Two air bellows meet end to end on the back of a finger, and this part ties their joint to the glove's cloth from below. Heights are from the cloth's outer face. The cloth is two layers, 4 mm in all, and may be slotted. The finger, 17 mm thick, has its crown 7 mm down, and a 2 mm pad goes between. The bellows' connector lies along the finger, 9 mm up. Its flange is 7.6 mm in diameter and 2 mm thick, with ears 10.4 mm across and 3.6 mm high. A cap comes down over everything. It is 12.6 mm wide inside, with its roof 15.8 mm up, has ribs 8.5 mm apart along the finger, and two ledges whose upper faces are 13.6 mm up, 3.0 to 3.8 mm either side of the middle. Either bellows can push with up to 22 N. Yearly need: 160,000.

The part has to clamp cloth, hold the connector and catch the cap, so it is a plate with two prongs, moulded in ABS. The plate is 16 by 14 mm and 1.4 mm thick at the crown. It is hollowed to 13 mm radius for finger and pad, and sits 3.5 mm down, which squeezes the cloth by 0.5 mm while the cap is pressed on.

Each prong is forked by a slot 2.4 mm wide at its floor, so the ears drop in from above with a tine before and behind them. Half of 22 N, 2 mm above the slot's floor, on a tine of 2.5 by 1.2 mm gives about 18 MPa. ABS yields near 40.

Hooks at the top reach inward and overlap the cap's ledges by 0.6 mm, with 0.25 mm of play. Once the cap is let go, the cloth lifts it through that play, and stays clamped by the other 0.25 mm. Windows of about 7.9 by 2.4 mm through the plate let mould steel form their undersides, so the tool needs no slides. Sills of 8.3 by 2.2 mm at the prongs' roots centre the cap, with about 0.14 mm at each end.

The model, in CadQuery:

```python
"""Joint foot."""

import math

import cadquery as cq

CLOTH = 2
CUT_CORNER = 2
ANCHOR_W = 15
ANCHOR_H = 17
BORE_Z = 9
DRAFT = 1
ANCHOR_L = {"base": 19, "joint": 16, "tip": 11}
SLOT_Y, SLOT_W, BLADE_DRAFT = 3.6, 1.2, 0.6
LEDGE_Z = 12.6
LEDGE_H = 1
CATCH = 0.6
WINDOW_L = 7.5
WINDOW_W = 2
PLATE_W, PLATE_T, PLATE_EDGE_R = 14, 1.4, 0.6
SADDLE_R = 13
LAYERS = {"base": 1, "joint": 2, "tip": 1}
CLOTH_SQUEEZE = 0.5
PRONG_L, PRONG_T, PRONG_ROOT_T, HOOK_H, HOOK_PLAY = 7.8, 1, 1.5, 1.6, 0.25
SILL_L, SILL_SPAN, SILL_W, SILL_Z, SILL_LEAD = 8.3, 12.3, 2.2, 1.8, 0.3  # a sill at each prong's root centres the cap
TOE_L, TOE_H = 13, 1.2  # on a base foot, low toes carry the sills on past the plate's windows, within the cloth's thickness
PRONG_Y, HOOK_Z = SLOT_Y - SLOT_W / 2 + CATCH + 0.3, LEDGE_Z + LEDGE_H + HOOK_PLAY
FLANGE_T = 2
EAR_H = 3.6
EAR_PLAY = 0.2


def plate_top(kind):
    return CLOTH_SQUEEZE - LAYERS[kind] * CLOTH


def foot_windows(kind):
    """The mould reaches up through the plate to form the underside of each hook."""
    depth = HOOK_Z - plate_top(kind) + 3 * PLATE_T
    spread = 2 * depth * math.tan(math.radians(BLADE_DRAFT))
    return (
        cq.Workplane("XY", origin=(0, PRONG_Y - WINDOW_W / 2, HOOK_Z))
        .rect(WINDOW_L, WINDOW_W)
        .workplane(offset=-depth)
        .rect(WINDOW_L + spread, WINDOW_W + spread)
        .loft(ruled=True)
        .mirror("XZ", union=True)
    )


def foot_plate(kind):
    """Flat on the back of the hand, a saddle on a digit."""
    outline = cq.Sketch().rect(ANCHOR_L[kind], PLATE_W).vertices().fillet(CUT_CORNER)
    plate = (
        cq.Workplane("XY", origin=(0, 0, plate_top(kind)))
        .placeSketch(outline)
        .extrude(-PLATE_T if kind == "base" else -3 * PLATE_T, taper=DRAFT)
    )
    if kind == "base":
        return plate.faces("<Z").edges().fillet(PLATE_EDGE_R)
    saddle = (
        cq.Workplane("YZ", origin=(0, 0, plate_top(kind) - PLATE_T - SADDLE_R))
        .circle(SADDLE_R)
        .extrude(ANCHOR_L[kind], both=True)
    )
    return plate.cut(saddle).faces("%CYLINDER").edges().fillet(PLATE_EDGE_R)


def foot_prongs(kind):
    """Each is forked: a tine before and a tine behind the ear take the bellows' thrust and pull."""
    prongs = (
        cq.Workplane("YZ")
        .polyline([
            (PRONG_Y, plate_top(kind)),
            (PRONG_Y + PRONG_ROOT_T, plate_top(kind)),
            (PRONG_Y + PRONG_T, HOOK_Z + HOOK_H),
            (PRONG_Y, HOOK_Z + HOOK_H),
            (PRONG_Y - CATCH - 0.1, HOOK_Z + HOOK_H / 3),
            (PRONG_Y - CATCH - 0.1, HOOK_Z),
            (PRONG_Y, HOOK_Z),
        ])
        .close()
        .extrude(PRONG_L, both=True)
        .mirror("XZ", union=True)
    )
    envelope = (
        cq.Workplane("XY", origin=(0, 0, plate_top(kind)))
        .rect(PRONG_L, ANCHOR_W)
        .extrude(ANCHOR_H - plate_top(kind), taper=DRAFT)
    )
    fork = (
        cq.Workplane("XY", origin=(0, 0, BORE_Z - EAR_H / 2 - EAR_PLAY))
        .rect(FLANGE_T + 2 * EAR_PLAY, ANCHOR_W)
        .extrude(ANCHOR_H, taper=-DRAFT)
    )
    return prongs.intersect(envelope).cut(fork)


kind = "joint"

foot = (
    cq.Workplane("XY", origin=(0, 0, plate_top(kind)))
    .rarray(1, SILL_SPAN - SILL_W, 1, 2)
    .slot2D(SILL_L, SILL_W)
    .extrude(SILL_Z - plate_top(kind), taper=BLADE_DRAFT)
    .faces(">Z")
    .edges()
    .chamfer(SILL_LEAD)
)
if kind == "base":
    toes = (
        cq.Workplane("XY", origin=(0, 0, plate_top(kind)))
        .rarray(1, SILL_SPAN - SILL_W, 1, 2)
        .slot2D(TOE_L, SILL_W)
        .extrude(TOE_H, taper=BLADE_DRAFT)
    )
    foot = foot.union(toes)

result = foot.union(foot_plate(kind)).union(foot_prongs(kind)).cut(foot_windows(kind))
```
